Everything on a small outdoor robot's deck stands on this lid, which seals the hull; 220 are needed a year. From its centre (x rearward, y right, mm), it closes a 330 x 258 opening on a foam ring, over M4 nuts at x ±51 and ±139, y ±137, and at x ±177, y 0 and ±91. It carries 67 N of equipment and an arm's foot that passes 55 N m through M5 screws at x -146, -77, -2 and 80, y ±30, the first pair also holding a motor frame beneath with M4 at (-57, ±20); a chain needs 12 x 28 at x -141, M4 screws rise at (126 and 160, -123 and -89), (112, ±14 and ±30) and (38 and 56, -106), M3 screws rise at (-160, -115 and -71) and enter from above at (-15 and 11, -52), and cable ways are 20 mm at (-138, 96) and (102, -68), 16 at (38, 13) and 6 at (-152, -93).

Many holes in a flat plate make this a laser job. I use 6061-T6, anodised against scratches.

The fourteen edge screws are countersunk, to keep the deck clear. An M4 flat head sinks 2.2 mm, so it would stand out beneath 2 mm sheet, and 3 mm takes it whole. The plate is 374 x 298 mm with 8 mm corners. Neighbouring screws stand at most 102 mm apart, to keep the foam pressed.

The arm's moment enters over 226 mm between its end screws, as 55 / 0.226 = 243 N up and down. Six of these screws get 6.4 mm holes for pressed-in M5 nuts, because 3 mm is short for an M5 thread. The front pair gets clearance holes and passes into the motor frame. Screws from beneath get clearance holes too, and the two M3 from above get threads.

The plate is too large to tumble, so its upper edge is broken by 0.4 mm on the mill, where hands meet it.

CAD program (build123d, mm):

```python
"""Lid."""

from math import acos, sin, tan
from build123d import *

LID_T = 3
LID_X = 187
LID_Y = 149
LID_SCREWS = [(x, y) for x in (-139, -51, 51, 139) for y in (-137, 137)] + [(x, y) for x in (-177, 177) for y in (-91, 0, 91)]
FOOT_SCREWS = [(x, y) for x in (-146, -77, -2, 80) for y in (-30, 30)]
CHAIN_X = -141
MOUNT_SCREWS = [(-57, y) for y in (-20, 20)]
MAST_Y = -106
BASE_SCREWS = [(x, MAST_Y + y) for x in (126, 160) for y in (-17, 17)]
POST_AT = (-2, -52)
CRADLE_X = 112
CRADLE_Y = 30
CLIP_X = 47
GAUGE_AT = (-152, -93)
GAUGE_SCREW_Y = 22
ANTENNA_AT = (-138, 96)
MAST_GLAND_AT = (102, -68)
ARM_GLAND_AT = (38, 13)
Z = Vector(0, 0, 1)
CLEAR = {2: 2.4, 2.5: 2.9, 3: 3.4, 4: 4.5, 5: 5.5, 6: 6.6}
EDGE_BREAK = 0.4  # on the edges that a hand meets, where a piece is too large to tumble
CUT = Mode.SUBTRACT


def at(x, y, z, way=Z):
    """A place whose z points out of the work, as a screw's does."""
    return Plane((x, y, z), z_dir=way).location


def on(points, z, way=Z):
    return [at(x, y, z, way) for x, y in points]


def rounded(*corners):
    """A face through (x, y) or (x, y, radius) corners."""
    spots, edges, arcs = [Vector(c[0], c[1]) for c in corners], [], []
    for k, corner in enumerate(corners):
        p = spots[k]
        a, b = (spots[k - 1] - p).normalized(), (spots[(k + 1) % len(spots)] - p).normalized()
        half, r = acos(a.dot(b)) / 2, corner[2] if len(corner) > 2 else 0
        arcs.append((p + a * (r / tan(half)), p + (a + b).normalized() * (r / sin(half) - r), p + b * (r / tan(half))) if r else (p, p, p))
    for k, (a, m, b) in enumerate(arcs):
        if (a - arcs[k - 1][2]).length > 1e-6:
            edges.append(Edge.make_line(arcs[k - 1][2], a))
        if (a - b).length > 1e-6:
            edges.append(Edge.make_three_point_arc(a, m, b))
    face = Face(Wire(edges))
    return face if face.normal_at().Z > 0 else -face


def spun(*points):
    """A solid of revolution about z through (diameter, z) points."""
    return Solid.revolve(Face(Wire.make_polygon([(d / 2, 0, z) for d, z in points])), 360, Axis.Z)


def sink(places, *profile):
    with Locations(*places):
        add(spun((0, 0), *profile), mode=CUT)


def drilled(places, d, depth, point=False):
    sink(places, (d, 0), (d, -depth), (0, -depth - 0.3 * d * point))


def countersunk(places, d, depth):
    """For ISO 10642 heads."""
    sink(places, (2.24 * d, 0), (CLEAR[d], (CLEAR[d] - 2.24 * d) / 2), (CLEAR[d], -depth), (0, -depth))


def slab(shape, z0, z1, plane=Plane.XY, mode=Mode.ADD):
    """Extrudes a sketch or face between two heights of a plane."""
    extrude(plane.offset(z0) * shape, z1 - z0, dir=plane.z_dir, mode=mode)


def block(x0, x1, y0, y1, z0, z1, r=0, mode=Mode.ADD):
    slab(rounded((x0, y0, r), (x1, y0, r), (x1, y1, r), (x0, y1, r)), z0, z1, mode=mode)


def rim(part, z):
    """The edges of a piece's outline at one height."""
    return [e for f in part.faces().filter_by(Plane.XY) if abs(f.center().Z - z) < 1e-4 for e in f.outer_wire().edges()]


CLINCH_HOLE = {4: 5.4, 5: 6.4}
POST_SCREWS = [(POST_AT[0] + x, POST_AT[1]) for x in (-13, 13)]
CLIP_SCREWS = [(CLIP_X + x, MAST_Y) for x in (-9, 9)]
GAUGE_SCREWS = [(GAUGE_AT[0] - 8, GAUGE_AT[1] + y) for y in (-GAUGE_SCREW_Y, GAUGE_SCREW_Y)]
CRADLE_SCREWS = [(CRADLE_X, y) for y in (-CRADLE_Y, -14, 14, CRADLE_Y)]
CHAIN_SLOT = rounded(*[(CHAIN_X + x, y, 2) for x, y in ((-6, -14.2), (6, -14.2), (6, 14.2), (-6, 14.2))])

with BuildPart() as p:
    block(-LID_X, LID_X, -LID_Y, LID_Y, 0, LID_T, 8)
    chamfer(rim(p.part, LID_T), EDGE_BREAK)
    slab(CHAIN_SLOT, 0, LID_T, mode=CUT)
    countersunk(on(LID_SCREWS, LID_T), 4, LID_T)
    drilled(on(FOOT_SCREWS[:2], LID_T), CLEAR[5], LID_T)
    drilled(on(FOOT_SCREWS[2:], LID_T), CLINCH_HOLE[5], LID_T)
    drilled(on(BASE_SCREWS + CRADLE_SCREWS + CLIP_SCREWS + MOUNT_SCREWS, LID_T), CLEAR[4], LID_T)
    drilled(on(GAUGE_SCREWS, LID_T), CLEAR[3], LID_T)
    drilled(on(POST_SCREWS, LID_T), 3, LID_T)
    for spot, d in ((ANTENNA_AT, 20.4), (MAST_GLAND_AT, 20.4), (ARM_GLAND_AT, 16.4), (GAUGE_AT, 6)):
        drilled(on([spot], LID_T), d, LID_T)

result = p.part
```
